Two upright plates, 64 mm apart, form the frame inside a rubber track. This is the outer one. Positions are behind and above (+) the idler's axis:

- Idler axle, 30 mm, clamped through the plate at 0, 0.
- Four roller axles, 38 mm, at 286, 518, 750 and 982; all −95.5. They are put in from below and welded.
- Four tie studs, 35 mm, at 402 and 866; −42.2 and +94.2. Each has a 52 mm washer outside.
- Cross plates between the two sides: a bulkhead at 156, and webs at 631 and 1,026. Closing plates run from 126 to 378, between −69 and +77.
- The track's inside lies at ±145; keep within ±135.
- Loads: 7.5 kN up on one roller axle; at the idler 14.8 kN up or 6.45 kN sideways, shared by both plates.

Mud and stones. 40 a year.

The sideways push at the idler sets the thickness. If the clamped axle keeps both plates parallel, each bends with 6,450 × 156 / 4 = 252 N m at the bulkhead. A section 165 mm high and 8 mm thick then sees 143 MPa. The push enters at the idler's rim, up to 145 mm below the axle, and tips it: 6,450 × 145 / 72 = 13.0 kN up on one plate and down on the other. Over 156 mm, on a section modulus of 36,300 mm³, that adds 56 MPa at the plate's edges. S355 carries the sum, 199 MPa, beside a weld.

The plate runs from 76 below to 89 above the axis, so the closing plates have 7 and 12 mm of edge for their fillets. It is 1,117 mm long. The lower edge drops at each roller into a tapered saddle with a half-round notch, which locates the axle from below. Ears of 26 mm radius back the upper studs' washers fully and stay under the track.

One laser cut makes outline and holes, with 0.4 mm of play for studs and idler axle. There are no windows. Paint is masked where the idler's axle clamps.

The model, in build123d:

```python
"""Outer side plate. X runs rearward and Y up; the idler's axis lies at X = -666, Y = 0."""

from math import hypot
from build123d import *

PITCH = 48
LINKS = 74
SPROCKET_TEETH = 21
TRACK_INNER_R = 145
WHEELBASE = (LINKS - SPROCKET_TEETH) * PITCH / 2
SPROCKET_Y = 606
IDLER_Y = SPROCKET_Y - WHEELBASE
WHEEL_D, ROLLER_PITCH, FIRST_ROLLER_Y = 100, 232, -380
ROLLER_YS = [FIRST_ROLLER_Y + k * ROLLER_PITCH for k in range(4)]
ROLLER_DROP = TRACK_INNER_R - WHEEL_D / 2 + 0.5  # the wheels sink a little into the rubber
PLATE_T = 8
PLATE_TOP_RISE, PLATE_BOTTOM_RISE, PLATE_NOSE_Y, PLATE_TAIL_Y = 89, -76, -717, 400
NOSE_CHAMFER, NOSE_R, EAR_R, SADDLE_TOP, SADDLE_FOOT = 66, 20, 26, 84, 56
BEAM_H = 100
BEAM_RISE = 26
TIE_YS = [(ROLLER_YS[0] + ROLLER_YS[1]) / 2, (ROLLER_YS[2] + ROLLER_YS[3]) / 2]
TIE_D = 35
TIE_PLAY = 0.7
TIE_SPREAD = BEAM_H / 2 + TIE_D / 2 + TIE_PLAY
TIE_RISES = [BEAM_RISE - TIE_SPREAD, BEAM_RISE + TIE_SPREAD]
WINDOW_H = 70
WELD_PLAY = 0.4
AXLE_BODY_D = 38
IDLER_BEARING = (30, 62, 17.25, 16, 14)  # 30206: bore, outside, width, and the widths of cone and cup


def corners_at(shape, points):
    """The vertices of a sketch that lie at these points."""
    return [v for v in shape.vertices() if any(hypot(v.X - x, v.Y - y) < 0.01 for x, y in points)]


windows = ()

top, bottom = PLATE_TOP_RISE, PLATE_BOTTOM_RISE
nose = [(PLATE_NOSE_Y + NOSE_CHAMFER, top), (PLATE_NOSE_Y, top - NOSE_CHAMFER), (PLATE_NOSE_Y, bottom)]
tail = [(PLATE_TAIL_Y, bottom), (PLATE_TAIL_Y, top)]
with BuildPart() as plate:
    with BuildSketch() as outline:
        Polygon(*nose, *tail, align=None)
        fillet(corners_at(outline, nose[2:]), NOSE_R)
        fillet(corners_at(outline, nose[:2] + tail), PLATE_T)
        with Locations(*[(y, -ROLLER_DROP) for y in ROLLER_YS]):
            Polygon((-SADDLE_FOOT / 2, 0), (SADDLE_FOOT / 2, 0), (SADDLE_TOP / 2, bottom + ROLLER_DROP), (-SADDLE_TOP / 2, bottom + ROLLER_DROP), align=None)
            Circle(AXLE_BODY_D / 2, mode=Mode.SUBTRACT)
        with Locations(*[(y, TIE_RISES[1]) for y in TIE_YS]):
            Circle(EAR_R)
        with Locations(*[(y, rise) for y in TIE_YS for rise in TIE_RISES]):
            Circle((TIE_D + WELD_PLAY) / 2, mode=Mode.SUBTRACT)
        with Locations((IDLER_Y, 0)):
            Circle((IDLER_BEARING[0] + WELD_PLAY) / 2, mode=Mode.SUBTRACT)
        for y, length in windows:
            with Locations((y, BEAM_RISE)):
                SlotOverall(length, WINDOW_H, mode=Mode.SUBTRACT)
    extrude(amount=PLATE_T)

result = plate.part
```
